A heavy clear lid on a vacuum chamber turns on two 5 mm steel pins, and this piece holds one of them at the rear of the machine. Take the pin's axis with the lid drawn down as datum: the mounting plane lies 7.5 mm in front of it, formed by two 8 mm spacers over M4 threads 21.5 and 37.5 mm below the axis. The pin projects 8.5 mm from the lid's side, and the lid must be free to rise 2 mm so that the vacuum, not the hinge, seats it. When somebody leans on the open lid, the pin pulls rearward with 370 N. The machine is wiped with detergent; 3,000 pieces are needed a year.

The pin must float upright yet be held firmly front to back, so it runs in a vertical slot. The slot is 5.2 mm wide and lets the pin rise 2 mm. It reaches 0.1 mm below the pin's lowest position, so a lid drawn down by vacuum does not bear on it.

Aluminium 6061-T6, milled from bar, is stiff and stands up to wiping. The block is 10 mm wide, so with the lid running 0.5 mm beside it the pin engages over 8 mm.

The wall behind the slot is 2.4 mm thick. As a fixed beam it sees (370 × 7.2/8)/(10 × 2.4²/6) = 35 MPa. The block at its upper screw hole sees 370 × 21.5/(5.5 × 12.5²/6) = 56 MPa, still far below yield. The rounded top keeps the same 2.4 mm round the slot's end.

Two 4.5 mm holes pass the M4 screws. Prying loads the upper one with about 370 × 37.5/16 = 870 N, which an M4 carries.

CAD program (build123d, mm):

```python
"""Hinge block: its origin is on the mounting plane, level with the axis of the lowered pin, which lies at y = 7.5; y points rearward and z up."""

from build123d import *

M4_CLEAR = 4.5
DECK_W = 281
LUG_H = 36
LID_T = 15
PIVOT_Y = 153
PIVOT_Z = LID_T / 2
PIN_D = 5
SLEEVE_L = 5
HINGE_Y = DECK_W / 2 + SLEEVE_L
HINGE_W = 10
HINGE_LOW = -LUG_H - PIVOT_Z
EAR_R, HINGE_FLOAT, HINGE_SLOT, HINGE_HOLES = 5, 2, PIN_D + 0.2, (-21.5, -37.5)
EAR_Y = PIVOT_Y - HINGE_Y
HINGE_T = EAR_Y + EAR_R
CUT = Mode.SUBTRACT

with BuildPart() as block:
    with BuildSketch(Plane.YZ) as side:
        with Locations((0, HINGE_LOW)):
            Rectangle(HINGE_T, HINGE_FLOAT + EAR_R - HINGE_LOW, align=(Align.MIN, Align.MIN))
        fillet(side.vertices().group_by(Axis.Y)[-1], EAR_R)
        with Locations((EAR_Y, HINGE_FLOAT / 2)):
            SlotCenterToCenter(HINGE_FLOAT, HINGE_SLOT, rotation=90, mode=CUT)
    extrude(amount=HINGE_W / 2, both=True)
    with Locations(*[Location((0, HINGE_T, z), (-90, 0, 0)) for z in HINGE_HOLES]):
        Hole(M4_CLEAR / 2)

result = block.part
```
